Liquid leaving a glass syringe must not touch the steel outlet cap. This liner closes the barrel's end and carries the liquid through the cap.

Datum: the end face of the glass, x toward the outlet.

- Barrel bore: 5.00 ±0.01 mm, behind x = 0. The steel cap surrounds the last 4.2 mm of glass.
- Piston: its face comes to x = −5.7 at the end stop. A cone in the middle of that face, 1.6 mm across and 0.8 mm long, reaches x = −4.9.
- Cap: 3.0 mm bore from x = 0 to 13, ending in a flat face 4.4 mm across.
- A flat-bottom 1/4-28 fitting presses on the liner's front to seal.
- An FKM O-ring, 3.5 mm bore and 1 mm cord, is available as second seal in the glass.
- 1.6 MPa, flow 0.2 ml/s, little trapped liquid.
- Buffers, dilute acids, alcohols; 10 to 35 °C.
- 500 a year.

PTFE stands all the liquids and is soft enough to seal against both glass and fitting. The liner is turned from bar, its slim stem in short lengths while the bar behind is still stiff.

The head is 5.02 mm across, a light press in the glass, and 5.2 mm long, so the piston's face stops 0.5 mm short of it. Only the piston's cone enters the passage, by 0.3 mm; it is 0.6 mm across at the mouth, which is 2.1 mm wide. The head's groove has a 3.5 mm root and squeezes the O-ring 25 %. The ring sits 2.5 mm inside the glass, where the steel cap surrounds the barrel.

The stem is 2.98 mm for the 3.0 mm bore. Once in the cap, its end is flanged hot to 4.4 x 0.4 mm. This traps the liner and forms the fitting's sealing face.

The passage is 1.5 mm. It leaves 1 mm of PTFE under the groove and holds 1.77 x 18.6 = 33 µl; at 0.2 ml/s the liquid moves at only 0.11 m/s.

The model, in build123d:

```python
"""Outlet liner; x = 0 is the rear face of its head, 5.2 inside the end of the glass. Plugs the glass and lines the outlet. Its stem is flanged hot over the cap's nose, which traps it and gives the fitting's sealing face."""

from build123d import *

LEAD_IN = 0.3
SHAFT_PLAY = 0.02                                        # off a shaft that slips into a reamed hole
BARREL_BORE = 5
OUTLET_SOCKET_DEPTH = 4.2
OUTLET_BODY_L = 5.5
OUTLET_NECK_L = 5
OUTLET_THREAD_L = 5.7
OUTLET_TIP_L = 1
OUTLET_L = OUTLET_BODY_L + OUTLET_NECK_L + OUTLET_THREAD_L + OUTLET_TIP_L
RING_GROOVE_W = 1.3
RING_GLAND = 0.75
LINER_HEAD_D, LINER_HEAD_L, LINER_STEM_D, PASSAGE_D = BARREL_BORE + 0.02, 5.2, 3, 1.5
LINER_RING_X = 2.7
LINER_GROOVE_D = BARREL_BORE - 2 * RING_GLAND
LINER_FLANGE_D, LINER_FLANGE_T = 4.4, 0.4
LINER_L = LINER_HEAD_L + OUTLET_L - OUTLET_SOCKET_DEPTH + LINER_FLANGE_T


def half_section(*points, plane=Plane.XY):
    """The half section of a round piece, from (place along the axis, diameter)."""
    with BuildSketch(plane) as sketch:
        Polygon(*[(x, d / 2) for x, d in points], align=None)
    return sketch.sketch


def ring_groove(x, d, root):
    """The corners of an O-ring's groove in a half section."""
    rear, front = x - RING_GROOVE_W / 2, x + RING_GROOVE_W / 2
    return (rear, d), (rear, root), (front, root), (front, d)


flanged = True

stem, nose = LINER_STEM_D - SHAFT_PLAY, LINER_L - LINER_FLANGE_T
spare = LINER_FLANGE_T * (LINER_FLANGE_D ** 2 - PASSAGE_D ** 2) / (stem ** 2 - PASSAGE_D ** 2)
tip = [(nose, stem), (nose, LINER_FLANGE_D), (LINER_L, LINER_FLANGE_D), (LINER_L, PASSAGE_D)] if flanged else [(nose + spare, stem), (nose + spare, PASSAGE_D)]
with BuildPart() as liner:
    revolve(half_section(
        (0, PASSAGE_D + 2 * LEAD_IN), (0, LINER_HEAD_D - 2 * LEAD_IN), (LEAD_IN, LINER_HEAD_D), *ring_groove(LINER_RING_X, LINER_HEAD_D, LINER_GROOVE_D),
        (LINER_HEAD_L, LINER_HEAD_D), (LINER_HEAD_L, stem), *tip, (LEAD_IN, PASSAGE_D)), Axis.X)

result = liner.part
```
